Where two skirt panels meet on the side of a cart, something has to back the joint and hold both edges. There are four such joints on a cart, so 400 a year.

Take the joint's middle as datum. Horizontal rails run behind the skirt, above and below, with 270 mm clear between them. The panels are 2 mm sheet with a 2 mm gap between them, and lie against the front of your part. Each has one 7 mm hole at mid-height, 20 mm from the joint. The fixings are M6 button screws, 8 mm long under the head, driven from outside only; nobody can reach behind.

The part is welded to the rails before painting. Loads are knocks and rattling. The panels come off for every repair.

Since nobody can hold a nut behind the skirt, the upright itself must carry the threads. A piece of S235 flat bar, sawn to 270 mm, fills the space between the rails and is welded to both.

It is 80 mm wide, centred on the joint, so each panel edge gets nearly 40 mm of backing. One wide bar also does the work of two narrow ones, keeps both edges in one plane and closes the gap against dust.

Two M6 threads sit at mid-height, 20 mm each side of the joint. The bar is 6 mm thick: an 8 mm screw passes 2 mm of sheet and fills the other 6 with thread, one full diameter, without standing out behind. The threads are cut once the bar is on the frame, so they follow the rails as welded.

The part in OpenSCAD (millimetres):

```openscad
// Seam upright.

$fn = 96;

DECK_T = 10;
DECK_Z = 550;
UNDER = DECK_Z - DECK_T;
BAND_H = 140;
BAND_Z = UNDER - BAND_H;
CLEARANCE = 50;
// angle rails and flat uprights behind the skirt
RAIL = 40;
RAIL_T = 6;
UPRIGHT_H = BAND_Z - CLEARANCE - 2 * RAIL;
screws = 2;
eps = 0.01;

module bar() {
    difference() {
        translate([-screws * RAIL / 2, -UPRIGHT_H / 2, -RAIL_T])
            cube([screws * RAIL, UPRIGHT_H, RAIL_T]);
        for (i = [0 : screws - 1])
            translate([(i - (screws - 1) / 2) * RAIL, 0, -RAIL_T - eps])
                cylinder(r = 3, h = RAIL_T + 2 * eps);
    }
}

bar();
```
